Two latch cams, near the top and bottom of a sheet-steel cabinet door, each need a fixed pivot on the inside of the door's 2 mm skin, which has to stay unpierced because rain runs down its outside. The pivot must present a flat face 24 mm from the skin's inner face, on which a 6 mm thick cam turns a quarter turn about a shoulder screw with an 8 mm shoulder and an M6 thread 9 mm long; the door's gasket begins 18 mm from the pivot's axis on one side, and a stiffener ends 21 mm from it on the other. The cam's tongue pulls away from the door with about 110 N, up to 44 mm from the axis (gasket 4.7 m x 2 mm x 50 kPa = 470 N, plus 172 N of wind, over six holding points), and 2000 posts are needed a year.

What matters here is a threaded face at the right height without a hole through the door. A turned post, welded to the skin and tapped blind from its free end, gives both. S235 welds well to the door, and turning makes foot, face and thread on one axis.

The post is 24 mm high and 16 mm in diameter, so the cam has a land all round its 8 mm shoulder. The M6 thread is 12 mm deep for a screw of 9 mm, so the screw seats on its shoulder before it runs out of thread. About 7.5 mm of solid steel remains under the drilled point.

The cam's pull tips the post with 110 x 44 = 4840 N mm, and lifts it with 110 N, half of which falls on the pulling edge. On a 16 mm base that edge would pull at the thin skin with about 360 N (4840 / 16 + 55); the 28 mm foot, 3 mm thick, cuts that to about 230 N (4840 / 28 + 55). It still leaves 4 mm to the gasket. The thread is masked during powder coating.

CAD program (build123d, mm):

```python
"""Cam post."""

from build123d import *

SHEET = 2
STOUT = 3
GUTTER = 24
CAM_BACK = GUTTER + SHEET
CAM_POST_D = 16
CAM_FOOT_D = 28
CAM_THREAD = 12
UP = (Align.CENTER, Align.CENTER, Align.MIN)
PITCH = {3: 0.5, 4: 0.7, 5: 0.8, 6: 1, 8: 1.25, 10: 1.5, 12: 1.75, 16: 2}
THREAD_CHAMFER, RUN_OUT = 0.4, 3  # a blind thread's core hole is RUN_OUT pitches deeper


def outline(points):
    return Face(Wire.make_polygon([Vector(p) for p in points]))


def turned(profile, mode=Mode.ADD):
    """Revolves (radius, height) points about z."""
    revolve(Plane.XZ * outline(profile), axis=Axis.Z, mode=mode)


def drilled(d, depth, top=0):
    """A blind hole down the z axis, with the drill's point."""
    turned([(0, top), (d / 2, top), (d / 2, top - depth), (0, top - depth - 0.3 * d)], Mode.SUBTRACT)


def tapped(d, depth, top):
    """A blind thread down the z axis, with its chamfer and the deeper core hole."""
    turned([(0, top), (d / 2 + THREAD_CHAMFER, top), (d / 2, top - THREAD_CHAMFER), (d / 2, top - depth), (0, top - depth)], Mode.SUBTRACT)
    drilled(d - PITCH[d], depth + RUN_OUT * PITCH[d], top)


with BuildPart() as post:
    Cylinder(CAM_POST_D / 2, CAM_BACK - SHEET, align=UP)
    chamfer(post.edges().group_by(Axis.Z)[-1], 0.5)
    Cylinder(CAM_FOOT_D / 2, STOUT, align=UP)  # foot, welded to the skin
    tapped(6, CAM_THREAD, CAM_BACK - SHEET)

result = post.part
```
